Cable terminal for a 100 A fused switch: three for the load phases and one for the neutral, 12,000 a year in all. Sizes in mm from the centre of its fixing screw, on the seat.

- Cable: one conductor, AWG 12 to 1/0, lying parallel to the seat and clamped from the front with a hand tool.
- Seat: flat silvered copper. An M5 screw comes through it from behind and stands up to 9.3 above it.
- Pocket: 16.4 wide and 18.4 long, the length running with the cable. Its sides take the turning force when the cable is tightened.
- Neighbouring phase lugs sit at 44 pitch, and at least 25.4 of air must remain between them.
- The door is 90 in front of the seat.
- The joint with the copper must stay sound for years in 40 °C indoor air.

A plain block suits this job. It is 16 x 18 x 41 mm of 6061-T6, sawn from bar, drilled and tapped. Aluminium grows an oxide film that insulates, so the lug is tinned for its joints with cable and copper seat.

The 11 mm bore takes AWG 1/0, whose strands measure about 9.5 mm across. Its floor is 16 mm above the seat, so the M5 screw has up to 9.3 mm of thread in a blind hole and still ends below the cable. On the load phases the bore faces the spring of the fuse clip, 1.2 mm beyond the block. The cable is therefore stripped to 18 mm and its end kept flush with the block, since a longer end could push the spring out of place and loosen the fuse.

An M8 x 25 set screw clamps the cable from the front. The block stands 14 mm above the bore to give it 1.75 diameters of thread, since aluminium threads are soft. The screw's length keeps all of that thread in use down to the smallest cable. Backed out clear of the bore, it ends 16 + 11 + 25 = 52 mm above the seat, 38 mm short of the door.

At 16 mm wide the block fits its pocket with 0.2 mm each side and leaves 44 - 16 = 28 mm to the next lug. The walls beside the bore are 2.5 mm: together 2 x 2.5 x 18 = 90 mm², which take the set screw's thrust.

The smallest cables set the height of the bore and the size of the set screw, since a loose cable overheats. An M5 hole right through would open into the bore's floor under the set screw, and even the 7 mm point of an M10 would press AWG 12 against only (7 - 5) / 2 = 1 mm of floor at each end. So the M5 hole is blind, drilled 13 mm deep with 10 mm of thread. That leaves 16 - 13 = 3 mm of floor, and 1.7 mm over the tip of the drill's cone.

An M10 thread would also meet the sides of the round bore with its point still about 1.7 mm above the floor, where AWG 12 strands of 0.77 mm can spread flat and lie loose. The M8's 5.5 mm point reaches to 5.5 - √(5.5² - 2.75²) = 0.74 mm from the floor. The room left under it is about 2/3 x 5.5 x 0.74 = 2.7 mm², less than the 3.3 mm² of copper in the seven strands, so they are pressed even when spread flat.

The part in OpenSCAD (millimetres):

```openscad
// Lug.

$fn = 96;

M5 = 5;
M5_DEEP = 13;  // blind, with 10 of thread: the bore's floor stays whole under the set screw
LUG = [16, 18, 41];  // takes AWG 12 to 1/0
LUG_BORE = 11;
LUG_BORE_H = 21.5;
LUG_SET = 8;  // a larger screw jams in the bore before it holds AWG 12
eps = 0.01;

module lug() {
    difference() {
        translate([-LUG[0] / 2, -LUG[1] / 2, 0])
            cube(LUG);
        translate([0, 0, LUG_BORE_H]) {
            rotate([90, 0, 0])
                cylinder(d = LUG_BORE, h = LUG[1] + 2 * eps, center = true);
            cylinder(d = LUG_SET, h = LUG[2]);
        }
        translate([0, 0, -eps])
            cylinder(d = M5, h = M5_DEEP + eps);
    }
}

lug();
```
